A tractor's hood and grille tip forward on two of these brackets, one a side. Measure from the hinge axis and the vehicle's centre plane. The grille's side wall has its inner face 292 mm out and takes two M6 screws, 87 and 141 mm behind the axis and level with it. The frame's ear has its outer face 170 mm out; a 12 mm shoulder screw with a 4.6 mm long shoulder is the hinge pin. A second such screw in the ear is the stop. With the hood fully open, at 68 degrees, it lies 28 mm ahead of the axis and 21 mm below it, as seen in the bracket's own closed position. A hood that is let fall open hits it with 700 N a side. Rain and road salt; 200,000 a year.

Grille wall and ear are 122 mm apart sideways, so the bracket is a strip with two right-angle bends: a tab along the grille, a step inward and a lug along the ear. It is stamped from 3 mm S700MC, 30 mm wide, and painted black. It is symmetrical about its middle height, so the same piece turned over fits the other side.

The tab has two 6.6 mm holes for the grille's screws. The lug has a 12.3 mm hole for the shoulder and stands 0.8 mm off the ear, so it swings without rubbing.

The lug runs on 40 mm past the hinge. Its lower edge, 15 mm below the axis, lands on the 6 mm radius of the stop screw, so no separate stay is needed. The fall's 20 N·m (700 × 28) twists the flat step to about 230 MPa in shear. S235 gives way at about 136 MPa (235 / √3) and would stay twisted, so the strip is S700MC, which yields at about 400 MPa (700 / √3), 1.7 times the load. This steel can crack in a tight bend, so the bends have an inner radius of 6 mm, two thicknesses.

The model, in FreeCAD:

```python
"""Hood bracket, as fitted on the left.

x runs forward from the rear axle, y to the left from the vehicle's centre plane
and z up from the hinge axis, which lies at x = 1470, z = 0. The 445 in HOOD_PIVOT
is the axis's height above the ground and is not used here.
"""

import FreeCAD as App
import Part
from FreeCAD import Vector

SKIN = 1
PLATE = 3
PLAY = 0.3
SMALL_CLEAR = 6.6
PIVOT = 12.3
BUMPER_Y = 293
HOOD_PIVOT = (1470, 445)
GRILLE_SCREWS = (1329, 1383)
EAR_Y = 170


def holes(diameter, points, span=600):
    """Round cutters along Y, at points of the XZ plane."""
    return [
        Part.makeCylinder(diameter / 2, 2 * span, Vector(x, -span, z), Vector(0, 1, 0))
        for x, z in points
    ]


side, lug = BUMPER_Y - SKIN - PLATE / 2, EAR_Y + PLAY + PLATE / 2 + 0.5
half = PLATE / 2
start, web, end = 1312, 1405, HOOD_PIVOT[0] + 40

profile = [
    (start, side + half),
    (web + half, side + half),
    (web + half, lug + half),
    (end, lug + half),
    (end, lug - half),
    (web - half, lug - half),
    (web - half, side - half),
    (start, side - half),
]
outline = Part.makePolygon([Vector(x, y, -15) for x, y in profile + profile[:1]])
bracket = Part.Face(outline).extrude(Vector(0, 0, 30))

# bends have an inner radius of two thicknesses, which S700MC needs
for x, y, radius in [
    (web + half, side + half, 3 * PLATE),
    (web - half, side - half, 2 * PLATE),
    (web + half, lug + half, 2 * PLATE),
    (web - half, lug - half, 3 * PLATE),
]:
    corner = Vector(x, y, 0)
    edge = min(bracket.Edges, key=lambda e: e.CenterOfMass.distanceToPoint(corner))
    bracket = bracket.makeFillet(radius, [edge])

result = bracket.cut(
    holes(SMALL_CLEAR, [(x, 0) for x in GRILLE_SCREWS])
    + holes(PIVOT, [(HOOD_PIVOT[0], 0)])
)
Part.show(result)
```
